A suction motor in a vacuum dock draws its air through a paper-like dust bag. We need a second filter between the two, to keep fine dust from a leaking bag out of the fan.

It lies loose on a square frame moulded into the floor of the bag chamber, centred on the fan's axis. The frame is 85.4 mm outside and 82.6 mm inside. Six ribs, 1.4 mm thick and 14 mm apart, cross it at the same height, 6 mm above the floor. They stand on the floor and run on to the chamber's side walls; more ribs of the same height and spacing stand beside the frame. Three slots in that floor, about 1,080 mm² together, lead to the fan, one from each of the three middle bays between the ribs. The frame's other four bays are closed. The nearest chamber walls, at the ribs' ends, are 73 mm from the axis. Across the ribs, the nearest obstacle is the dust riser, 79 mm from the axis.

The bag's underside rests on the filter. The owner lifts it out by hand to clean it when changing the bag. Air is dry and dusty, up to 45 °C. 50,000 a year.

Open-pored foam suits a filter that is cleaned and put back, and it bends out easily by hand. The piece is a 144 mm square, 3 mm thick, with 3 mm corner radii, cut from sheet on a steel-rule die.

The square overlaps the frame's outside by 29.3 mm on every side, so it covers the rim wherever it lies in the chamber. The suction itself pulls it down onto the frame, and no clip or adhesive is needed.

The chamber's walls set this size, since nothing on the frame locates the sheet. A 90 mm square would cover the frame too, but along the ribs it could lie up to 73 − 45 = 28 mm off centre, and beyond 45 − 41.3 = 3.7 mm air passes its edge and reaches the fan unfiltered. At 144 mm the side walls keep the sheet within 73 − 72 = 1 mm of the middle, and the ribs beside the frame carry what lies outside it. Across the ribs it can move 79 − 72 = 7 mm to the riser, or at most 95 − 72 = 23 mm to the chamber's end wall; the bays with slots end 1.5 × 14 − 0.7 = 20.3 mm from the axis, so it would have to move 72 − 20.3 = 51.7 mm to let air past. The chamber's mouth is 130 mm wide, so the owner bends the sheet to pass it.

The frame and its ribs decide the filtering area. Only the three middle bays have slots, so air passes through 3 × (14 − 1.4) × 82.6 = 3,120 mm². That is 2.9 times the slots' area, so the air goes through the foam at just over a third of its speed in the slots. The ribs carry the foam every 14 mm, which lets such a thin sheet lie flat under suction.

CAD program (CadQuery, mm):

```python
"""Motor filter."""

import cadquery as cq

MOTOR_FILTER = (144, 3)  # the chamber's side walls, 146 apart, keep it over its frame

thickness = MOTOR_FILTER[1]

result = (
    cq.Workplane("XY")
    .rect(MOTOR_FILTER[0], MOTOR_FILTER[0])
    .extrude(thickness)
    .edges("|Z")
    .fillet(3)
)
```
